One poppet design serves two small non-return valves in a vacuum pump, 6,000 pieces a year.

- Each sits in a blind chamber, 6.5 mm in diameter and 12 mm deep, closed by a flat ground iron face with a central port.
- Air valve: 4 mm port, spring force about 0.2 N, opening up to twice a turn at 1,500 rpm.
- Oil valve: 3.5 mm port, spring force 2.8 N, open while the pump runs.
- Both springs are 4.5 mm outside and at least 3.7 mm inside. They stand on the chamber floor and are 10 mm long when shut.
- The outlet is a hole in the chamber floor, centred about 2 mm off the axis.
- Lift: 1 mm, with a positive stop.
- Mineral oil, air and water vapour at up to 70 °C.

PTFE seals on a ground face under a very light spring and is unharmed by oil or water, so I turn the poppet from PTFE rod and finish its seat face in a second chucking.

The head is 5.5 mm across. Even pushed fully to one side of the chamber, by 0.5 mm, it still overlaps the 4 mm port by 0.25 mm. The ring left open round it is 9 mm², enough for air and oil to pass.

The head is 2 mm thick, which leaves exactly the spring's 10 mm. A 2.5 mm stem runs inside the spring and keeps it upright. With 11 mm overall in a 12 mm chamber, the stem meets the floor after 1 mm, so it is the lift stop and no further piece is needed. Its slim end leaves the off-centre outlet mostly open.

The model, in CadQuery:

```python
"""Check poppet."""

import cadquery as cq

CHECK_DEEP = 12
CHECK_LIFT = 1

POPPET = [(0, 0), (2.75, 0), (2.75, 2), (1.25, 2), (1.25, CHECK_DEEP - CHECK_LIFT), (0, CHECK_DEEP - CHECK_LIFT)]

result = cq.Workplane("XZ").polyline(POPPET).close().revolve(360, (0, 0), (0, 1))
```
